This gear takes the drive of a robot's turning axis from a pinion of 32 teeth, module 2.5 and 22 mm face, 175 mm to the side, to the hollow input of a reducer, with a reduction of 3.375. The input offers a flat seat with a pilot 99.96 mm in diameter and 6 mm high, and six M8 threads on a 124 mm circle; from that seat the greased chamber is 25 mm high and 286 mm across. It passes up to 236 N m in both directions at about 990 rpm, cables rise through its middle, and 300 are made a year.

Centre distance and ratio fix 108 teeth of module 2.5: 270 mm pitch diameter, and 275 mm over the tips, which clears the chamber by 5.5 mm all round.

At 236 N m the teeth carry 236 / 0.135 = 1,750 N. Over a 20 mm face that is about 1,750 / (20 × 2.5 × 0.45) = 78 MPa at the root, so wear decides, not strength. Hence 16MnCr5, turned, hobbed and case hardened. The flanks aren't ground; each tooth is cut 0.15 mm thinner, to leave play for the distortion of hardening. The 100 mm bore and the seat are ground afterwards, because they centre the wheel.

Inside 240 mm diameter the wheel is thinned to a 10 mm web. That saves mass, and the 8 mm heads of the M8 screws stay 2 mm below the rim's face, clear of the chamber's roof.

The model, in FreeCAD:

```python
"""S wheel."""

import FreeCAD as App
import Part
from FreeCAD import Vector
from math import acos, cos, degrees, radians, sin, tan

CLEAR = {2.5: 2.9, 3: 3.4, 4: 4.5, 5: 5.5, 6: 6.6, 8: 9, 10: 11, 12: 13.5, 16: 17.5}


def polar(r, angle, z=0):
    return Vector(r * cos(radians(angle)), r * sin(radians(angle)), z)


def ring(d, count, z=0):
    return [polar(d / 2, k * 360 / count, z) for k in range(count)]


S_MODULE = 2.5
WHEEL_TEETH = 108
GEAR_W = 20
WHEEL_CIRCLE = 124
WHEEL_BORE = 100
WHEEL_WEB = 10
BACKLASH = 0.15  # the flanks are hobbed and hardened, and not ground


def teeth(count):
    """The outline of a spur gear of S_MODULE with 20 degree involutes, with a gap on +x."""
    pitch_r = S_MODULE * count / 2
    base, root, tip = pitch_r * cos(radians(20)), pitch_r - 1.25 * S_MODULE, pitch_r + S_MODULE

    def half_gap(r):
        pressure = acos(min(base / r, 1))
        return 90 / count + degrees(BACKLASH / 2 / pitch_r + tan(pressure) - pressure - tan(radians(20)) + radians(20))

    radii, edges = (root, pitch_r - 0.1 * S_MODULE, tip), []
    for k in range(count):
        at = 360 * k / count
        down, up = ([polar(r, at + side * half_gap(r)) for r in radii[::side]] for side in (-1, 1))
        edges += [Part.Arc(*down).toShape(), Part.LineSegment(down[-1], up[0]).toShape(), Part.Arc(*up).toShape(),
                  Part.LineSegment(up[-1], polar(tip, at + 360 / count - half_gap(tip))).toShape()]
    return Part.Face(Part.Wire(edges))


WHEEL_RIM = 120

wheel = teeth(WHEEL_TEETH).extrude(Vector(0, 0, GEAR_W))
wheel = wheel.cut(Part.makeCylinder(WHEEL_BORE / 2, GEAR_W))
wheel = wheel.cut(Part.makeCylinder(WHEEL_RIM, GEAR_W - WHEEL_WEB, Vector(0, 0, WHEEL_WEB)))
for spot in ring(WHEEL_CIRCLE, 6, WHEEL_WEB):
    wheel = wheel.cut(Part.makeCylinder(CLEAR[8] / 2, WHEEL_WEB + 1, spot, Vector(0, 0, -1)))

result = wheel
Part.show(result)
```
